The tilting head of a robot sits on a steel yoke. This part hides the yoke and keeps fingers and cables off its edges. All sizes are from the middle of the tilt axis.

- The yoke is 71.9 mm wide over its cheeks. They are rounded at 15 mm radius about the axis, and its foot lies 15.6 mm below.
- The head's fork straddles it: 80 mm between the cheeks, underside of the bridge 20 mm above the axis. It tilts 10 degrees forward and 20 back.
- Hinge collars, 10 mm across, pass through on the axis at both sides.
- Above them a 5 mm stop pin at each side, on 11 mm radius, moves with the fork and reaches in to 32 mm from the middle.
- The fork comes on from above with its pins fitted; the hinges follow from the sides.
- Three cables rise through the middle into a fork opening 28 x 18 mm.
- No load. 150 a year.

The space between yoke and fork is narrow: 4 mm at each side and 5 above. I fill it with a thin hood, 77 mm wide and rounded at 18 mm radius, so it clears the fork by 1.5 mm at each side and 2 mm on top. The curved wall is 2 mm and the ends 2.3, with 1 mm of air over the yoke's round cheeks.

It is open below and drops over the yoke. The hinge collars then pass through 10.4 mm holes and hold it, so it needs no screws.

The stop pins arrive from above with the fork, so their curved slots are open to the rim. A 28 x 22 mm opening on top lets the cables through. It sits 2 mm back, because the head leans further back than forward.

Crossing slots and a closed top would make a costly mould. At 150 a year it is printed in ABS and painted.

CAD program (CadQuery, mm):

```python
"""Neck sleeve. About the tilt axis."""

import math

import cadquery as cq

T30 = 3.04
T48 = 4.76
T64 = 6.35
T79 = 7.94
SIDES = (-1, 1)
CASTER_H = 73
PLATE_Z = CASTER_H
PLATE_TOP = PLATE_Z + T79
POST_L = 160
DECK_Z = PLATE_TOP + POST_L
DECK_TOP = DECK_Z + T48
TUBE_L = 201
BEAM = (50.8, 25.4)
BEAM_Z = DECK_TOP + 2 * T64 + TUBE_L
HIP_Z = BEAM_Z + BEAM[1]
COLUMN_L = 520
SHOULDER_Z = HIP_Z + T30 + COLUMN_L
SHOULDER_TOP = SHOULDER_Z + T30
HOUSING_H = 47
SHAFT_FLANGE_T = 8
SHAFT_GAP = 1.5
SHAFT_H = HOUSING_H + SHAFT_GAP + SHAFT_FLANGE_T
YOKE_Z = SHOULDER_TOP + SHAFT_H
YOKE_W = 72
TILT_Z = 1083
TILT_DOWN = 10
TILT_UP = 20
HINGE_COLLAR = 10
STOP_PIN_D = 5
STOP_PIN_R = 11
SLEEVE_W, SLEEVE_R, SLEEVE_WALL = 77, 18, 2
STOP_PIN_X = YOKE_W / 2 - 4  # inner end of each stop pin
STEM_BORE = (28, 18)


def stop_slot(plane, play):
    """The arc in which a stop pin runs, on a plane whose x points backward and whose y points up; it is open to the rim."""
    start, end, half = 90 - TILT_UP, 90 + TILT_DOWN, (STOP_PIN_D + play) / 2
    diagonal = half / math.sqrt(2)

    def at(angle, radial, along=0):
        a = math.radians(angle)
        return (
            radial * math.cos(a) - along * math.sin(a),
            radial * math.sin(a) + along * math.cos(a),
        )

    return (
        plane.moveTo(*at(start, STOP_PIN_R, -half))
        .lineTo(*at(start, 2 * STOP_PIN_R, -half))
        .lineTo(*at(end, 2 * STOP_PIN_R, half))
        .lineTo(*at(end, STOP_PIN_R, half))
        .threePointArc(at(end, STOP_PIN_R - diagonal, diagonal), at(end, STOP_PIN_R - half))
        .threePointArc(at((start + end) / 2, STOP_PIN_R - half), at(start, STOP_PIN_R - half))
        .threePointArc(at(start, STOP_PIN_R - diagonal, -diagonal), at(start, STOP_PIN_R, -half))
        .close()
    )


foot = YOKE_Z + 0.5 - TILT_Z


def arch(radius, half_width):
    """A round-topped block across the tilt axis, standing on the foot."""
    return (
        cq.Workplane("YZ")
        .moveTo(-radius, foot)
        .lineTo(-radius, 0)
        .threePointArc((0, radius), (radius, 0))
        .lineTo(radius, foot)
        .close()
        .extrude(half_width, both=True)
    )


sleeve = (
    arch(SLEEVE_R, SLEEVE_W / 2)
    .faces("<X or >X")
    .edges()
    .filter(lambda e: e.Center().z > foot + 1)
    .fillet(2)
    .cut(arch(SLEEVE_R - SLEEVE_WALL, YOKE_W / 2 + 0.2))
)
sleeve = sleeve.cut(
    cq.Workplane("YZ").circle(HINGE_COLLAR / 2 + 0.2).extrude(SLEEVE_W, both=True)
)
for side in SIDES:
    end_plane = cq.Workplane("YZ", origin=(side * SLEEVE_W / 2, 0, 0))
    sleeve = sleeve.cut(
        stop_slot(end_plane, 1).extrude(SLEEVE_W / 2 - STOP_PIN_X + 0.5, both=True)
    )

# cable way
cable_way = (
    cq.Workplane("XY")
    .center(0, 2)
    .rect(STEM_BORE[0], 22)
    .extrude(SLEEVE_R)
    .edges("|Z")
    .fillet(5)
)
result = sleeve.cut(cable_way)
```
